- Main gear of a toy helicopter's lower rotor, fixed to the bottom of a rotating steel tube.
- Datum: middle of the tooth face, z up, on the mast axis.
- Tube: 2.0 mm outside, with a flat 0.92 mm from the axis; its lower end is at z −1.65 and the flat is 2.6 mm long. Outside diameter held to ±0.013 mm.
- A 1.2 mm shaft turns the other way inside the tube and runs on downward.
- Pinion: 8 teeth, module 0.3, 20°, shift +0.3, axis 12.0 mm away, teeth from z −2.85 to 1.25. Ratio 9:1.
- Above: a fixed brass bush, 3.8 mm dia, face at z 1.1. Below: another gear's hub, acetal, turning with the inner shaft, 3.8 mm dia, face at z −2.30, pushing up in flight.
- Total lift through the part: 0.37 N. Torque: 2.3 mN·m steady, 9.8 when the rotor is blocked.
- 3,300 rpm at most. Yearly need: 500,000.

This gear transmits torque and also acts as the thrust washer between a turning hub and a fixed bush, so I choose acetal, which slides well on brass and moulds accurately. The hub below is acetal too and turns the other way, at up to 6,600 rpm against this one. Dry, that pair wears fast and squeaks, so the two hub faces must be greased at assembly. A 9:1 ratio gives 72 teeth. Blocked, they carry 9.8 / 10.8 = 0.9 N, about 5 MPa at the root with a 1.5 mm face.

Six spokes, 1.0 mm wide and 0.9 mm thick, join a thin rim to the 3.8 mm hub and save mass. The hub runs from z −2.25 to 0.95, which leaves 0.05 mm below and 0.15 mm above.

The tube presses into a 1.94 mm seat with a matching flat and stops on a 0.6 mm floor. A 1.5 mm hole lets the inner shaft through. With the bore held to −0.035/+0.03 mm the grip is at least 0.017 mm. Both hub ends are bearing faces, so the three gates go on alternate spokes.

CAD program (CadQuery, mm):

```python
"""Tube gear. The shaft passes clear through the floor of its seat."""

import math
import cadquery as cq

SHAFT_D = 1.2
TUBE_D = 2.0
TUBE_Z = (20.0, 86.0)
TUBE_PRESS = 0.06
TUBE_FLAT = 0.92
MODULE = 0.3
PRESSURE_ANGLE = 20
SHIFT = 0.3
DEDENDUM = 1.45
BACKLASH = 0.08
GEAR_TEETH = 72
GEAR_FACE, GEAR_WEB, GEAR_RIM_R, GEAR_HUB_D, GEAR_HUB_H, GEAR_SPOKES, SPOKE_W = 1.5, 0.9, 9.6, 3.8, 3.2, 6, 1.0
UPPER_GEAR_Z = 21.65
UPPER_HUB_PROUD = 0.2
GEAR_THRUST_Z = UPPER_GEAR_Z + GEAR_FACE / 2 + UPPER_HUB_PROUD - GEAR_HUB_H


def polar(r, degrees):
    return r * math.cos(math.radians(degrees)), r * math.sin(math.radians(degrees))


def tooth_ring(workplane, teeth, shift, thinning, addendum=1.0):
    """An involute wheel's outline, with a tooth on +x. The root lies outside the base circle."""
    alpha, r = math.radians(PRESSURE_ANGLE), MODULE * teeth / 2
    base, tip, root = r * math.cos(alpha), r + MODULE * (addendum + shift), r - MODULE * (DEDENDUM - shift)
    involute = lambda a: math.tan(a) - a
    half = lambda q: math.degrees((MODULE * (math.pi / 2 + 2 * shift * math.tan(alpha)) - thinning) / (2 * r) + involute(alpha) - involute(math.acos(base / q)))
    pitch = 360 / teeth
    radii = (root, (root + tip) / 2, tip)
    outline = workplane.moveTo(*polar(root, -half(root)))
    for k in range(teeth):
        rise, fall = ([polar(q, k * pitch + side * half(q)) for q in radii] for side in (-1, 1))
        outline = (
            outline.threePointArc(rise[1], rise[2])
            .lineTo(*fall[2])
            .threePointArc(fall[1], fall[0])
        )
        if k < teeth - 1:
            outline = outline.lineTo(*polar(root, (k + 1) * pitch - half(root)))
    return outline.close()


def main_gear(hub_z):
    """A spoked wheel with its origin in the middle of the teeth, and a solid hub between the two heights."""
    rim = (
        tooth_ring(cq.Workplane("XY", origin=(0, 0, -GEAR_FACE / 2)), GEAR_TEETH, -SHIFT, BACKLASH)
        .extrude(GEAR_FACE)
        .cut(cq.Workplane("XY").circle(GEAR_RIM_R).extrude(GEAR_FACE, both=True))
    )
    hub = cq.Workplane("XY", origin=(0, 0, hub_z[0])).circle(GEAR_HUB_D / 2).extrude(hub_z[1] - hub_z[0])
    spoke = (
        cq.Workplane("XY")
        .box(GEAR_RIM_R - 0.5, SPOKE_W, GEAR_WEB)
        .translate((GEAR_RIM_R / 2 + 0.5, 0, 0))
    )
    wheel = hub
    for k in range(GEAR_SPOKES):
        wheel = wheel.union(spoke.rotate((0, 0, 0), (0, 0, 1), k * 360 / GEAR_SPOKES))
    return wheel.union(rim)


def gear_seat(bore, flat_at, floor, mouth):
    """A press seat with a flat and a lead-in. The tube is pressed home on its floor."""
    r = bore / 2
    ground_off = (
        cq.Workplane("XY", origin=(flat_at, 0, floor))
        .box(2, 4, mouth - 0.3 - floor, centered=(False, True, False))
    )
    return (
        cq.Workplane("XZ")
        .polyline([(0, floor), (r, floor), (r, mouth - 0.3), (r + 0.2, mouth), (0, mouth)])
        .close()
        .revolve(360, (0, 0, 0), (0, 1, 0))
        .cut(ground_off)
    )


bottom, top = GEAR_THRUST_Z - UPPER_GEAR_Z, GEAR_FACE / 2 + UPPER_HUB_PROUD
gear = (
    main_gear((bottom, top))
    .cut(gear_seat(TUBE_D - TUBE_PRESS, TUBE_FLAT, TUBE_Z[0] - UPPER_GEAR_Z, top))
    .cut(cq.Workplane("XY").circle(SHAFT_D / 2 + 0.15).extrude(5, both=True))
    .faces("<Z")
    .edges(cq.selectors.RadiusNthSelector(0))
    .chamfer(0.2)
)

result = gear
```
